Worn treads are to be changed on a drive wheel without touching its sealed casing. This part carries the tread and makes it removable.

- Casing: an aluminium drum, 245.0 mm outside, wall 5.4 mm, giving about 89 mm of seat length. The part goes on from the rear.
- At the front the casing has two lugs, 16 mm wide and 6 mm high, at top and bottom, whose rear faces are 5 mm behind the part's front end. They reach 3.5 mm into the rubber, which is notched for them too.
- Rubber is bonded to its outside. The wheel is 300 mm across and wants at least 24 mm of rubber.
- Trim rings lie against both ends, 96 mm apart.
- Torque 52 N m both ways, from −10 to 40 °C, fitted at about 20 °C.
- A workshop press is at hand. Yearly need 2,000, and spares.

A press fit needs no screws and centres the tread. With 0.1 mm of interference, pressure is about 0.7 MPa, and friction of 0.1 then holds some 600 N m.

Cold is the weak side, since aluminium shrinks more than steel. The fit is gone about 37 K below fitting temperature, near −17 °C. So two notches, 16.8 mm wide and 5 mm deep, drop over the casing's lugs: they stop the band when it is pressed on, and key it if the fit eases.

The band is S355, 250 mm outside and 2.55 mm thick, which leaves 25 mm for rubber. It is laser-cut as a strip, rolled, seam-welded and then bored, because a rolled ring alone isn't round enough for a 0.1 mm fit. Both ends of the bore have a lead of 0.5 by 2 mm. Phosphating prepares it for the bond.

CAD program (CadQuery, mm):

```python
"""Tread band. A press-on band. It stops on the casing's lugs, which also key it in hard frost, when the fit eases.
The origin is on the wheel's axis, midway between the band's ends; z points to the front and y up."""

import cadquery as cq

seat_r = 125
shoulder_z = 48  # half the band's length; a trim ring lies against each end
band_press, band_lead, band_notch_w = 0.1, (0.5, 2), 16.8  # the band is this tight on the drum, whose friction then carries over 600 N m
drive_lug_angles = (90, 270)
drive_lug_r = 128.5
drum_r = 122.5
flange_z = 43
spigot_r = 120
band_bore_r, band_notch_depth = drum_r - band_press / 2, shoulder_z - flange_z


def lug_rooms():
    """Room in band and rubber for the casing's two lugs"""
    length = drive_lug_r - spigot_r
    return (
        cq.Workplane("XY", origin=(0, 0, flange_z))
        .polarArray(drive_lug_r + 0.7 - length / 2, drive_lug_angles[0], 360, len(drive_lug_angles))
        .rect(length, band_notch_w)
        .extrude(band_notch_depth)
    )


lead_r, lead_z = band_lead
band = (
    cq.Workplane("XZ")
    .polyline([
        (band_bore_r, lead_z - shoulder_z),
        (band_bore_r + lead_r, -shoulder_z),
        (seat_r, -shoulder_z),
        (seat_r, shoulder_z),
        (band_bore_r + lead_r, shoulder_z),
        (band_bore_r, shoulder_z - lead_z),
    ])
    .close()
    .revolve(360, (0, 0), (0, 1))
    .cut(lug_rooms())
)

result = band
```
